Design the visible front of a shallow tool drawer. Origin: its lower edge, in the plane of its outer face; y back, z up.

The drawer's body, 509 mm wide and 39 mm high, lies against its back at y = 0.6, with a flange up to z = 18 and a 14 mm tab at each end. On each side is a 13.2 mm wide slide, which should not show; the opening is 535.4 mm wide. The next drawer begins at z = 47, and above the top drawer there is a fixed edge at z = 44.

A separate pull, 1.2 mm thick, covers the upper edge from end to end. It is pushed on from one side and needs something to grip: 8 mm forward, then 10 mm down at 60 degrees. A hand may tug a locked drawer with 200 N.

There are three in each chest, so 60,000 a year, all in a bright colour.

Nothing in this front has to change along its length, so I give it one section throughout. That lets it be roll formed from 0.6 mm DC01 strip in six passes and cut off, which suits 60,000 a year. It is spot welded to the body and powder coated red.

It is 529 mm wide: 10 mm beyond the body on each side, which covers most of the slides and leaves 3.2 mm to the opening. It is 41 mm high, 2 mm above the body. With the pull on top it stays 1.8 mm below the fixed edge.

The upper edge turns forward and down to make the pull's lip. The foot leans out by 4 mm over its lowest 8 mm, which stiffens the free edge.

A 200 N tug acts on the lip's edge, about 14 mm above the body's flange. If the pull spreads it over the full width, the sheet sees about 90 MPa. A narrow grip will load it more and must be tested.

The part in FreeCAD (millimetres):

```python
"""Shallow front."""

from math import cos, radians, sin

import FreeCAD as App
import Part
from FreeCAD import Vector

THIN = 0.6
SHALLOW = (509, 222, 41, 20)
FRONT_WING = 10
KICK = 4
KICK_H = 8
GRIP_FLAT = 8
GRIP_SLOPE = 10
GRIP_ANGLE = 60


def fold(corners, start, end, t):
    """Sheet bent to the left along the corners, with the metal on their left, from start to end along X."""
    face = [Vector(start, y, z) for y, z in corners]
    along = [(b - a).normalize() for a, b in zip(face, face[1:])]
    left = [Vector(0, -d.z, d.y) for d in along]
    back = [p + (m + n) * (t / (1 + m.dot(n))) for p, m, n in zip(face, left[:1] + left, left + left[-1:])]
    profile = Part.Face(Part.makePolygon(face + back[::-1] + face[:1]))
    sheet = profile.extrude(Vector(end - start, 0, 0))
    middle = (start + end) / 2
    for line, r in ((face, 2 * t), (back, t)):
        bends = []
        for p in line[1:-1]:
            corner = Vector(middle, p.y, p.z)
            bends.append(min(sheet.Edges, key=lambda e: e.CenterOfMass.distanceToPoint(corner)))
        sheet = sheet.makeFillet(r, bends)
    return sheet


def grip_line(h):
    a = radians(GRIP_ANGLE)
    return [(-GRIP_FLAT - GRIP_SLOPE * cos(a), h - GRIP_SLOPE * sin(a)), (-GRIP_FLAT, h)]


size = SHALLOW

x, h = size[0] / 2 + FRONT_WING, size[2]

result = fold([(THIN - KICK, 0), (THIN, KICK_H), (THIN, h), *grip_line(h)[::-1]], -x, x, THIN)
Part.show(result)
```
